An optical encoder at the rear of a servo motor needs a closed, dust-tight and jet-proof enclosure (IP65) that comes off for service, 60,000 a year, at up to about 80 °C. From the rear face of the aluminium bracket, with the shaft as axis, it fits over a 34.7 mm rim 2.3 mm high, with a nose reaching 19.1 mm up, and closes on a 0.8 mm rubber gasket whose bead, 0.8 mm wide, needs a total gap of 1.6 mm. The gasket has openings of 1.5 x 4.3 mm at (±18.55, ±9.5), and the bracket has M2 threads at (±17.1, ±10.2). The keys for two M4 mounting bolts must pass outside the enclosure at (16.3, 16.3) and (-16.3, -16.3), and two tie screws have their heads sunk in the bracket at (-16.8, 16.8) and (16.8, -16.8). Inside goes a steel cup of 34.2 mm, closed end 21 mm back; on top, 14.5 mm back and 4.9 mm to one side, a plug receptacle with a 10.7 mm square spigot is to be joined tightly, its plate 21.5 mm above the axis. The room ends 34.8 mm back.

Glass-filled PBT moulds this shape in one piece, holds its size when warm and welds to a receptacle of the same plastic. The outer walls lean 1.1° and the inside 0.7°, so that it leaves the mould.

The gasket must be squeezed by a set amount, however hard the screws are driven. Four stops, 0.8 mm high, reach through the gasket's openings and land on the bracket. A rebate 0.95 mm wide and 0.8 mm deep takes the bead.

The screw seats are sunk to 22.8 mm behind the bracket, which suits M2 x 28 screws and keeps their heads inside the outline. The end wall is 1.8 mm thick and steps out between the seats.

A level platform carries the receptacle. Its window is 10.2 mm square, 0.25 mm a side smaller than the spigot, so ultrasound melts the spigot in. A step round the window, 0.7 mm wide and 0.6 mm deep, takes the melt. A slide forms the window.

The model, in build123d:

```python
"""Cover.

Z runs backward along the shaft from the motor's mounting face, so the bracket's rear face is at Z = 40.2. Y is up, and X points to the receptacle's side.
"""

import functools
import math
from build123d import *

HALF = 20  # half the frame size
CORNER_R = 2.5
EDGE_R = 0.8
LEAD_IN = 0.3
HOUSING_DRAFT = 0.5
BRACKET_END = 40.2
POCKET_X, POCKET_Y, POCKET_R = 12, 12.4, 4  # room for a tie screw's head
FLUTE_Y, FLUTE_W, FLUTE_DEEP = 9.6, 2.6, 0.35
GASKET_T = 0.8
REBATE_W, REBATE_DEEP = 0.95, 0.8  # in the cover's rim, for the gasket's bead
STOP_X = 18.55
STOP_Y = 9.5
STOP_W = 1.2
STOP_L = 4
COVER_AT, LENGTH, COVER_DRAFT = BRACKET_END + GASKET_T, 66.4, 1.1
COVER_TOP, COVER_LOW, COVER_NOTCH = 21.3, 20.5, (13.6, 14.4, 2.5)
UNDER_SLOPE = 2.2  # the cover's underside rises from a lip at the seam
TOWER_X, LEDGE_Y, LEDGE_SLOPE = 12.3, 12.8, 3.6
GUARD_AT, GUARD_T, GUARD_R = 45, 2.4, 2.5  # the two guard ribs, one behind each tie screw
SHUT_OFF, POCKET_INSET = 3, 0.1  # the mould's halves shut along the walls of the pockets in front of the guard ribs
SCREW_SEAT_AT, SCREW_SEAT_X, SCREW_SEAT_Y, SCREW_SEAT_TOP = 63, 12.8, 6.7, 13.3
COVER_SCREWS = [(a * 17.1, b * 10.2) for a in (-1, 1) for b in (-1, 1)]
COVER_HOLE = 2.4
ROUND_R = 0.5
COVER_WALL, COVER_BORE, ROOM_DRAFT = 1.8, 35, 0.7
ROOM_END = SCREW_SEAT_AT - COVER_WALL
PLATFORM_TOP, PLATFORM_L, PLATFORM_W, WINDOW, WINDOW_R = 21.5, 21, 25, 10.2, 1.6  # under the receptacle
SHELF_Y = 19.9  # the platform overhangs the bolt relief, just clear of the bolt's head
SIGNAL_AT, SIGNAL_OFFSET = 54.7, 4.9
TRAP_W, TRAP_DEEP = 0.7, 0.6  # step round the window, which takes the melt


def outline(corners):
    """A face through corners (x, y, radius)."""
    points, edges, spans = [Vector(x, y) for x, y, _ in corners], [], []
    for k, (here, (_, _, r)) in enumerate(zip(points, corners)):
        a, b = (points[k - 1] - here).normalized(), (points[(k + 1) % len(points)] - here).normalized()
        half = math.radians(a.get_angle(b)) / 2
        spans.append((here + a * r / math.tan(half), here + (a + b).normalized() * r * (1 / math.sin(half) - 1), here + b * r / math.tan(half)))
    for k, (start, middle, end) in enumerate(spans):
        if (start - spans[k - 1][2]).length > 1e-6:
            edges.append(Edge.make_line(spans[k - 1][2], start))
        if corners[k][2]:
            edges.append(Edge.make_three_point_arc(start, middle, end))
    face = Face(Wire(edges))
    return face if face.normal_at().Z > 0 else -face


def turned(corners, angle):
    c, s = math.cos(math.radians(angle)), math.sin(math.radians(angle))
    return [(x * c - y * s, x * s + y * c, r) for x, y, r in corners]


def station(z):
    return Plane.XY.offset(z)


def drafted(sketch, amount, angle):
    """A sketch extruded with its walls leaning in by angle (out, if negative), as true planes and cones."""
    solids = []
    for face in sketch.faces():
        way = face.normal_at() * amount
        prism = Solid.extrude(face, way)
        walls = [f for f in prism.faces() if abs(f.normal_at().dot(way.normalized())) < 0.5]
        solids.append(prism.draft(walls, Plane(face.center(), z_dir=way), angle))
    return solids


def frame_section(half, top, bottom, notch, tie="full", flute=False):
    """The body across the axis: a tie screw corner and a bolt relief on each side."""
    def side(high, low):
        corner = {"full": [(-half, high, CORNER_R)],
                  "pocket": [(-POCKET_X, high, EDGE_R), (-POCKET_X, POCKET_Y, POCKET_R), (-half, POCKET_Y, EDGE_R)],
                  "ledge": [(-TOWER_X, high, EDGE_R), (-TOWER_X, LEDGE_Y + LEDGE_SLOPE, EDGE_R), (-TOWER_X - LEDGE_SLOPE, LEDGE_Y, EDGE_R), (-half, LEDGE_Y, EDGE_R)]}[tie]
        groove = [(-half, FLUTE_Y + FLUTE_W / 2, EDGE_R), (FLUTE_DEEP - half, FLUTE_Y, CORNER_R), (-half, FLUTE_Y - FLUTE_W / 2, EDGE_R)] if flute else []
        return corner + groove + [(-half, -notch[1], EDGE_R), (-notch[0], -notch[1], notch[2]), (-notch[0], -low, EDGE_R)]
    return outline(side(top, bottom) + turned(side(bottom, top), 180))


def tie_pockets(floor, depth, draft, inset=0):
    """The room round both tie screw heads, widening away from its floor, which inset makes smaller."""
    far, x, y = HALF + 4, POCKET_X + inset, POCKET_Y + inset
    corners = [(-x, far, 0), (-x, y, POCKET_R), (-far, y, 0), (-far, far, 0)]
    with BuildPart(mode=Mode.PRIVATE) as room:
        with BuildSketch(station(floor), mode=Mode.PRIVATE) as shape:
            add([outline(corners), outline(turned(corners, 180))])
        add(drafted(shape.sketch, depth, -draft))
    return room.part


def core_pins(places, d, start, end, draft=0.5):
    """Moulded through holes: two tapered pins that meet in the middle."""
    waist = d / 2 - (end - start) / 2 * math.tan(math.radians(draft))
    with BuildPart() as pin:
        with BuildSketch(Plane.XZ):
            Polygon((0, start), (d / 2, start), (waist, (start + end) / 2), (d / 2, end), (0, end), align=None)
        revolve(axis=Axis.Z)
    return [Pos(x, y) * pin.part for x, y in places]


def upright(along, across, height):
    """Where a piece stands on the top face: its X runs along the shaft and its Z up."""
    return Location(Plane((across, height, along), x_dir=(0, 0, 1), z_dir=(0, 1, 0)))


SIGNAL_PLACE = upright(SIGNAL_AT, SIGNAL_OFFSET, PLATFORM_TOP)


def cover_mouth(grow=0):
    """The inner edge of the cover's rim."""
    wall, r = COVER_WALL - grow, 1.5 + grow
    near, far, high, low = POCKET_X - wall, COVER_NOTCH[0] - wall, COVER_TOP - wall, HALF - wall
    with BuildSketch(mode=Mode.PRIVATE) as mouth:
        Circle(COVER_BORE / 2 + grow)
        add(outline([(-near, 0, 0), (far, 0, 0), (far, high, r), (-near, high, r)]))
        add(outline([(near, 0, 0), (-far, 0, 0), (-far, -low, r), (near, -low, r)]))
    return mouth.sketch


def cover_stops(grow=0):
    """A pad beside each screw, outside the gasket's bead."""
    with BuildSketch(mode=Mode.PRIVATE) as pads:
        with GridLocations(2 * STOP_X, 2 * STOP_Y, 2, 2):
            RectangleRounded(STOP_W + 2 * grow, STOP_L + 2 * grow, LEAD_IN + grow)
    return pads.sketch


@functools.cache
def cover_room():
    mouth, rebate, high, low = cover_mouth(), cover_mouth(REBATE_W), COVER_TOP - COVER_WALL, HALF - COVER_WALL
    arm, post = SCREW_SEAT_Y - COVER_WALL, POCKET_X - 1.5 * COVER_WALL
    with BuildPart() as room:
        with BuildSketch(station(COVER_AT), mode=Mode.PRIVATE) as shape:
            add(mouth)
        add(drafted(shape.sketch, ROOM_END - COVER_AT, ROOM_DRAFT))
        extrude(station(COVER_AT) * rebate, amount=REBATE_DEEP)
        with BuildSketch(station(ROOM_END), mode=Mode.PRIVATE) as cross:  # between the screw seats
            Rectangle(2 * (COVER_BORE / 2 - 1.2), 2 * arm)
            with Locations((0, (high - low) / 2)):
                Rectangle(2 * post, high + low - 1)
            fillet(cross.vertices(), 1.5)
        add(drafted(cross.sketch, LENGTH - SCREW_SEAT_AT, 2))
    return room.part


def round_window(grow):
    """The outline of the cover's window, grown all round."""
    half = WINDOW / 2 + grow
    return outline([(a * half, b * half, WINDOW_R + grow) for a, b in ((1, 1), (-1, 1), (-1, -1), (1, -1))])


def window_room():
    with BuildPart() as room:
        with BuildSketch(Plane(SIGNAL_PLACE)):
            add(round_window(0))
        extrude(amount=-2 * COVER_WALL)
        with BuildSketch(Plane(SIGNAL_PLACE)):
            add(round_window(TRAP_W))
        extrude(amount=-TRAP_DEEP)
    return room.part


room, window, pockets = cover_room(), window_room(), tie_pockets(GUARD_AT, COVER_AT - GUARD_AT, SHUT_OFF, POCKET_INSET)
holes, stops = core_pins(COVER_SCREWS, COVER_HOLE, BRACKET_END, SCREW_SEAT_AT), cover_stops()
side = HALF - (GUARD_AT - COVER_AT) * math.tan(math.radians(COVER_DRAFT))
far = HALF + 4
with BuildPart() as guards:
    with BuildSketch(station(GUARD_AT), mode=Mode.PRIVATE) as shape:
        for high, angle in ((COVER_TOP, 0), (HALF, 180)):
            add(outline(turned([(-side, LEDGE_Y - 2 * EDGE_R, 0), (-side, high + side - HALF, GUARD_R), (2 - TOWER_X, high + side - HALF, 0), (2 - TOWER_X, LEDGE_Y - 2 * EDGE_R, 0)], angle)))
    add(drafted(shape.sketch, GUARD_T, COVER_DRAFT))
    fillet([e for face in guards.faces().filter_by(Axis.Z) for e in face.edges() if abs(e.center().X) > TOWER_X and abs(e.center().Y) > LEDGE_Y], ROUND_R)
with BuildPart() as cover:
    with BuildSketch(station(COVER_AT), mode=Mode.PRIVATE) as shape:
        add(frame_section(HALF, COVER_TOP, COVER_LOW, COVER_NOTCH, "ledge", flute=True))
    add(drafted(shape.sketch, LENGTH - COVER_AT, COVER_DRAFT))
    split(bisect_by=Plane((0, -COVER_LOW, COVER_AT), z_dir=(0, 1, -math.tan(math.radians(UNDER_SLOPE)))), keep=Keep.TOP)
    add(guards.part)
    add(pockets, mode=Mode.SUBTRACT)
    with BuildSketch(station(SCREW_SEAT_AT), mode=Mode.PRIVATE) as shape:  # sunk seats of the four screws
        for angle in (0, 180):
            add(outline(turned([(-far, SCREW_SEAT_Y, 0), (-SCREW_SEAT_X, SCREW_SEAT_Y, 2), (-SCREW_SEAT_X, SCREW_SEAT_TOP, 2), (-far, SCREW_SEAT_TOP, 0)], angle)))
            add(outline(turned([(-far, -SCREW_SEAT_Y, 0), (-SCREW_SEAT_X, -SCREW_SEAT_Y, 2), (-SCREW_SEAT_X, -far, 0), (-far, -far, 0)], angle)))
    add(drafted(shape.sketch, LENGTH - SCREW_SEAT_AT, -COVER_DRAFT), mode=Mode.SUBTRACT)
    fillet(cover.faces().sort_by(Axis.Z)[-1].edges(), ROUND_R / 2)
    with BuildSketch(station(SIGNAL_AT - PLATFORM_L / 2), mode=Mode.PRIVATE) as shape:  # level platform for the receptacle
        with Locations((SIGNAL_OFFSET, SHELF_Y)):
            RectangleRounded(PLATFORM_W, 2 * COVER_WALL, ROUND_R, align=(Align.CENTER, Align.MIN))
    add(drafted(shape.sketch, PLATFORM_L, HOUSING_DRAFT))
    split(bisect_by=Plane.XZ.offset(-PLATFORM_TOP), keep=Keep.TOP)
    with BuildSketch(station(COVER_AT)):
        add(stops)
    extrude(amount=-GASKET_T)
    add([room, window, *holes], mode=Mode.SUBTRACT)

result = cover.part
```
